Under a walking robot's foot plate, two bar load cells lie end to end, and their outer ends must be free to bend up towards the plate when the foot bears weight. A spacer is needed between the plate and the cells' fixed inner ends. From the middle of the pair, the cells start 1 mm out on each side, are 12.7 mm wide, and have M5 threads at ±6 and ±21 mm; their weakened bending zones begin at ±32 mm. The plate has clearance holes at the same places. Each cell is rated for 20 kg. There are four such pairs in a robot, so 24 spacers a year.

The spacer is simply clamped, so a flat piece laser-cut from 2 mm 6061-T6 does the job. Its thickness is the gap above the free ends of the cells.

One piece spans both cells. It is 54 mm long, 6 mm past the outer screws, and ends 5 mm before the bending zones, so it supports the fixed ends without stiffening the part that measures. Its width matches the cells at 12.7 mm.

Four 5.3 mm holes at ±6 and ±21 mm pass the M5 screws. With all four through one strip, it cannot turn or slip out of line while the foot is put together. Metal also keeps the clamped joint from creeping, which a plastic spacer could do under the screws, shifting the cells' zero.

The part in build123d (millimetres):

```python
"""Cell shim. Under the middle of the foot plate, so that the load cells' free ends can bend."""

from build123d import *

SHEET = 2
CLEAR = {2: 2.2, 2.5: 2.7, 3: 3.2, 4: 4.3, 5: 5.3}
CELL_SIDE = 12.7
CELL_HOLES = (5, 20)
CELL_GAP = 1
CELL_SCREWS = [way * (CELL_GAP + x) for way in (-1, 1) for x in CELL_HOLES]


def discs(diameter, spots, at=(0, 0)):
    return [Face(Wire.make_circle(diameter / 2, Plane((at[0] + x, at[1] + y, 0)))) for x, y in spots]


with BuildPart() as shim:
    with BuildSketch():
        RectangleRounded(2 * (CELL_GAP + CELL_HOLES[1] + 6), CELL_SIDE, 1)
        add(discs(CLEAR[5], [(x, 0) for x in CELL_SCREWS]), mode=Mode.SUBTRACT)
    extrude(amount=SHEET)

result = shim.part
```
